- Datum: the toy's centre axis, heights from the ground, nose at -y.
- Closes a small folding quadcopter's shell from above, holds its arms' upper ends and carries the dome.
- Four arm barrels, 8.4 mm across, end at height 21.3, on axes 23.2 mm out on the diagonals. Each has a half-shell bearing of radius 1.54 from 20.2 up.
- On the same axes the body offers a seat at 11.5, with a 1.4 x 5 screw whose head bears at 10.6. Round the seat stands an open collar of radius 1.45, up to 13.8, and beside it a spring leaf, up to 21, that bends to 1.6 mm from the axis.
- Body wall 34.9 mm across, up to 19; board 34.6 mm. At the nose a band of the body stands 18.4 mm out, up to 12.2. Motor leads cross the body's wall at the hinges, up to 18.25. Switch lever (tail) and charging plug (-x) pass below 19.6.
- Dome: 38 mm rim at 22.3, 2.8 mm bosses ending at 21.5 at x = ±11.8, screwed from below.
- Light guide: a ring 35.1 mm across, from 21.5 to 22.5, inside the frame, with tongues, 4.6 x 0.8 mm, under the rim at the tail and 16.5° each side of the nose.
- A pressure sensor inside needs air. Front and rotor senses must be readable.
- A 20 N push, 16.6 mm from a hinge, reaches the bearings.
- 200,000 a year.

Each hinge needs an upper bearing and a screw that doesn't clamp the arm. One post does both: it hangs 9.9 mm from the lug to the body's seat, so the screw pulls post against seat and leaves the barrel 0.1 mm below the lug. The post grows from 2.8 to 3.0 mm for draft and is cored right up to the lug, which would sink otherwise. The barrel's end lies in a cup 8.8 mm wide.

ABS, injection moulded, suits a stiff ring that needs no snap. The slits for the light tongues and two air slits, 13 x 0.4 mm, are open at the top edge, where the dome closes them, so no slide is needed.

Two tabs, 0.9 mm thick, take the dome's screws. Four gussets stand 0.1 mm outside its rim and centre it. One or two sunk dots on each lug tell the rotor's sense, and a nib marks the front. A short skirt hangs down at the nose.

The part in build123d (millimetres):

```python
"""Frame."""

import math
from build123d import *

HINGE_R = 23.2  # centre to fold hinge
CORNERS = (225, 315, 45, 135)
WALL = 0.9  # ABS shells
PLAY = 0.1  # a side, between mouldings
LEAD_IN = 0.3
RIM_R = 19
RIM_Z = 22.3
DOME_BOSS_X, DOME_BOSS_Z = 11.8, 21.5
FRAME_R, FRAME_IN, FRAME_Z = 18.8, 17.65, 18.4
NOSE_Z, NOSE_TOP, NOSE_TIP = 12.4, 18, 12  # lower edge; widths at the skirt and at that edge
NOSE_LEAN = 0.11  # draft on both faces of the skirt
EYE_ANGLE, EYE_W, EYE_H = 16.5, 4.8, 0.8  # lamp slits under the rim, each side of the nose
LAMPS = (270 - EYE_ANGLE, 270 + EYE_ANGLE, 90)  # the third is the tail's
VENT_W, VENT_H = 13, 0.4  # slits in the flanks, which let the barometer breathe
NIB = (2, 0.8, 0.8)  # marks the front
GUSSET_W, GUSSET_L, GUSSET_H = 1.8, 1.6, 1.1
TAB_W = 4.4  # under the dome's bosses
DOT_D, DOT_H, DOT_PITCH = 0.9, 0.15, 1.6  # one dot on the lugs and blades of clockwise rotors, two on the others
TUB_R, TUB_TOP = 17.6, 19
FLOOR_Z = 10.6
FLOOR_TOP = FLOOR_Z + WALL
LUG_R, UPPER_NECK = 5.15, 7.5
UPPER_LUG_Z = 20.3
CUP_R = 4.4  # the barrel's ends lie in cups of the lugs
CUP_TOP = RIM_Z - WALL
POST_R, POST_LEAN = 1.4, 0.09
STOP_R = 4.55
PILOT_D = 1.1
CLEAR_D = 1.6
PILOT_DEPTH = 4.8
BOARD_Z = 19.6
SWITCH_AT = (-2.6, 12.2)
LEVER, LEVER_TRAVEL = (2, 4, 1.5), 2
SOCKET_AT = (-11, -5.8)
SOCKET = (4.25, 5.5, 3.5)
HANGING = (Align.CENTER, Align.CENTER, Align.MAX)


def polar(r, angle, y=0):
    a = math.radians(angle)
    return (r * math.cos(a) - y * math.sin(a), r * math.sin(a) + y * math.cos(a))


def radial_place(r, angle, z=0):
    """At that radius and height, with x pointing outward."""
    return Pos(*polar(r, angle), z) * Rot(0, 0, angle)


def upright(points, angle=0, x=0):
    """An outline of (radius, height) in the upright plane at that angle, about the axis at x."""
    with BuildSketch(Plane((x, 0, 0), polar(1, angle) + (0,), polar(1, angle - 90) + (0,))) as outline:
        Polygon(*points, align=None)
    return outline.sketch


def level_edges(builder, z):
    """The edges that lie at that height, shortest first."""
    return builder.edges().filter_by(Plane.XY).filter_by_position(Axis.Z, z - 0.001, z + 0.001).sort_by(SortBy.LENGTH)


def lug_outline(z, wall_r, neck):
    """A lug about its hinge, with the neck that reaches back into the round wall."""
    with BuildSketch(Plane.XY.offset(z)) as outline:
        Rectangle(HINGE_R, neck, align=(Align.MAX, Align.CENTER))
        Circle(LUG_R)
        with Locations((-HINGE_R, 0)):
            Circle(wall_r - WALL / 2, mode=Mode.SUBTRACT)
    return outline.sketch


def dots(corner):
    """How many dots mark that corner's lug and propeller."""
    return CORNERS.index(corner) % 2 + 1


def upper_lug():
    with BuildPart() as lug:
        extrude(lug_outline(UPPER_LUG_Z, FRAME_R, UPPER_NECK), RIM_Z - UPPER_LUG_Z)
        fillet([level_edges(lug, z)[-1] for z in (UPPER_LUG_Z, RIM_Z)], 0.3)
        revolve(upright([(0, UPPER_LUG_Z), (CUP_R + 0.15, UPPER_LUG_Z), (CUP_R, UPPER_LUG_Z + 0.15), (CUP_R, CUP_TOP), (0, CUP_TOP)]), Axis.Z, mode=Mode.SUBTRACT)
        # The screw seats on this post, so that it can't clamp the arm. It is cored to the lug, which would sink otherwise.
        revolve(upright([(0, FLOOR_TOP), (POST_R, FLOOR_TOP), (POST_R + POST_LEAN, CUP_TOP), (0, CUP_TOP)]), Axis.Z)
        fillet(level_edges(lug, CUP_TOP)[0], 0.3)
        pilot = PILOT_D / 2
        revolve(upright([(0, FLOOR_TOP), (pilot + 0.15, FLOOR_TOP), (pilot, FLOOR_TOP + LEAD_IN), (pilot, FLOOR_TOP + PILOT_DEPTH), (pilot - 0.05, CUP_TOP), (0, CUP_TOP)]), Axis.Z, mode=Mode.SUBTRACT)
        rim = RIM_R + PLAY - HINGE_R  # four gussets centre the dome
        extrude(upright([(rim, RIM_Z), (rim + GUSSET_L, RIM_Z), (rim + 0.3, RIM_Z + GUSSET_H), (rim, RIM_Z + GUSSET_H)]), GUSSET_W / 2, both=True)
    return lug.part


def socket_place():
    return Pos(*SOCKET_AT, BOARD_Z) * Rot(0, 0, 90)


def wall_openings():
    """Ways through both walls: at the tail for the switch's lever, at -x for the charging plug."""
    with BuildPart() as openings:
        with Locations((*SWITCH_AT, TUB_TOP + PLAY)):
            Box(LEVER[0] + LEVER_TRAVEL + 1, TUB_R, LEVER[2] + 1.5, align=(Align.CENTER, Align.MIN, Align.MAX))
        with Locations(socket_place() * Pos(0, 0, -SOCKET[2] / 2)):
            Box(SOCKET[0] + 0.4, TUB_R, SOCKET[2] + 0.4, align=(Align.CENTER, Align.MIN, Align.CENTER))
        fillet(openings.edges().filter_by(lambda edge: edge.length > TUB_R - 1), 0.5)
    return openings.part


def hinge_place(corner):
    return radial_place(HINGE_R, corner)


with BuildPart() as frame:
    revolve(upright([(FRAME_IN + NOSE_LEAN, NOSE_Z), (FRAME_R - NOSE_LEAN, NOSE_Z), (FRAME_R, DOME_BOSS_Z), (FRAME_R, RIM_Z), (FRAME_IN, RIM_Z), (FRAME_IN, DOME_BOSS_Z)]), Axis.Z)
    with BuildPart(mode=Mode.SUBTRACT):
        with Locations((0, 0, FRAME_Z)):
            Cylinder(RIM_R + 1, FRAME_Z, align=HANGING)
        extrude(upright([(-NOSE_TIP / 2, NOSE_Z), (NOSE_TIP / 2, NOSE_Z), (NOSE_TOP / 2, FRAME_Z), (-NOSE_TOP / 2, FRAME_Z)]), RIM_R, dir=(0, -1, 0), mode=Mode.SUBTRACT)
    with PolarLocations(HINGE_R, 4, CORNERS[0]):
        with Locations((0, 0, CUP_TOP)):
            Cylinder(STOP_R, CUP_TOP, align=HANGING, mode=Mode.SUBTRACT)  # room for the barrel
        add(upper_lug())
    with BuildSketch(Plane.XY.offset(DOME_BOSS_Z)):
        with PolarLocations(FRAME_R, 2):
            SlotCenterToCenter(2 * (FRAME_R - DOME_BOSS_X), TAB_W)
        Circle(FRAME_R - WALL / 2, mode=Mode.INTERSECT)
        with GridLocations(2 * DOME_BOSS_X, 0, 2, 1):
            Circle(CLEAR_D / 2, mode=Mode.SUBTRACT)
    extrude(amount=-WALL)
    with Locations((0, 0, RIM_Z)):
        with Locations(*[radial_place(FRAME_R, angle) for angle in LAMPS]):
            Box(6 * WALL, EYE_W, EYE_H, align=HANGING, mode=Mode.SUBTRACT)
        Box(2 * RIM_R, VENT_W, VENT_H, align=HANGING, mode=Mode.SUBTRACT)
    with Locations((0, -FRAME_R, RIM_Z)):
        Box(*NIB, align=HANGING)
    for corner in CORNERS:
        with Locations(Pos(0, 0, RIM_Z) * hinge_place(corner)), GridLocations(0, DOT_PITCH, 1, dots(corner)):
            Cone(DOT_D / 2 - DOT_H, DOT_D / 2, DOT_H, align=HANGING, mode=Mode.SUBTRACT)
    add(wall_openings(), mode=Mode.SUBTRACT)

result = frame.part
```
